Two compressed-air bodies stand side by side with a 5.2 mm bracket spacer between them, and this part pulls the front edges of their flanges together. Measured forward from the port axis, each flange ends at 18 mm, where it is 3 mm thick, and thickens rearward along a 30° bevel as far as 13.5 mm; between the flanges a Ø8.8 bracket nose, tapped M5, reaches forward to 29.5 mm on a web 4.6 mm wide and up to 12 mm high. An M5 × 12 socket screw with a Ø8.5 head, tightened to 1.5 N·m, draws the part rearward while a like jaw on the bracket closes behind, and each joint needs more than the 0.85 kN that proof pressure exerts on it; the bodies leave 24 mm of height, centred on the axis, and 60,000 are needed a year for −5 to 60 °C.

The screw pulls with about 1.5 / (0.2 × 0.005) = 1.5 kN, half of it on each wall. At 30° and a friction of 0.15, a wall then pushes its flange sideways with 750 / tan 38.5° = 0.94 kN, and the rear jaw adds as much.

That force bends the walls outward, so they grow from 2 mm at the tip to 4.8 mm at the root. With a lever of 3.25 mm, the root sees 6 × 940 × 3.25 / (21.6 × 4.8²) = 37 MPa, which A380 carries.

The recess ends 1.5 mm beyond the flange edges, so the bevels bear and not its floor. The hollow for the nose likewise ends 1 mm past it, which leaves the screw room to draw. Between that hollow and the screw's head are 3 mm of metal.

Recess and hollow open rearward, and the head's shallow counterbore opens forward. The part can therefore be die-cast complete, with its Ø5.5 screw hole, and then nickel-plated.

CAD program (CadQuery, mm):

```python
"""Clamp."""

from math import radians, tan
import cadquery as cq

SPACER_T = 5.2
M5_CLEAR = 5.5
FLANGE_HALF, FLANGE_T, DUCT_HALF, BEVEL = 18, 3, 13.5, 30  # joining flanges
CLAMP_W, CLAMP_H, CLAMP_FACE, CLAMP_SEAT = 19.2, 22.6, -35, -33.5
JAW_Y = 14.5
NOSE_R = 4.4
NOSE_Y = -29.5
NOSE_WEB_Y = -23


def bevel_x(y):
    """How far behind the port face a flange's bevel lies, at y from the axis."""
    return FLANGE_T + (FLANGE_HALF - y) * tan(radians(BEVEL))


def jaw_recess():
    """The wedge that takes two flanges and the spacer."""
    top, root = DUCT_HALF, FLANGE_HALF + 1.5
    top_x, root_x = SPACER_T / 2 + bevel_x(top), SPACER_T / 2 + bevel_x(root)
    return (
        cq.Workplane("XY")
        .polyline([(top_x, -top), (root_x, -root), (-root_x, -root), (-top_x, -top)])
        .close()
        .extrude(CLAMP_H, both=True)
        .edges("|Z and <Y")
        .fillet(2.3)
    )


def block(width, height, face):
    """A drafted block from the jaw to its rounded front face."""
    return (
        cq.Workplane("XZ", origin=(0, -JAW_Y, 0))
        .placeSketch(cq.Sketch().rect(width, height).vertices().fillet(2))
        .extrude(-face - JAW_Y, taper=1)
        .faces("<Y")
        .edges()
        .fillet(1.2)
    )


clamp = block(CLAMP_W, CLAMP_H - 1, -29).union(block(15, CLAMP_H, CLAMP_FACE + 0.6))

ribs = (
    cq.Workplane("XZ", origin=(0, CLAMP_FACE + 0.6, 0))
    .rarray(1, 16.5, 1, 2)
    .slot2D(11.5, 1.8)
    .extrude(0.6, taper=30)
)
clamp = clamp.union(ribs).cut(jaw_recess())

# clears the nose's web
web = (
    cq.Workplane("XZ", origin=(0, -FLANGE_HALF, 0))
    .ellipse(NOSE_R + 0.35, NOSE_R + 2.6)
    .workplane(offset=-NOSE_WEB_Y - FLANGE_HALF)
    .ellipse(NOSE_R + 0.2, NOSE_R + 0.25)
    .loft()
)
nose = (
    cq.Workplane("XZ", origin=(0, -FLANGE_HALF, 0))
    .circle(NOSE_R + 0.45)
    .extrude(1 - NOSE_Y - FLANGE_HALF, taper=1)
)
bore = (
    cq.Workplane("XZ", origin=(0, -JAW_Y, 0))
    .circle(M5_CLEAR / 2)
    .extrude(-CLAMP_FACE - JAW_Y)
)
seat = (
    cq.Workplane("ZX", origin=(0, CLAMP_FACE, 0))
    .circle(5.4)
    .extrude(CLAMP_SEAT - CLAMP_FACE, taper=3)
)

result = clamp.cut(web).cut(nose).cut(bore).cut(seat)
```
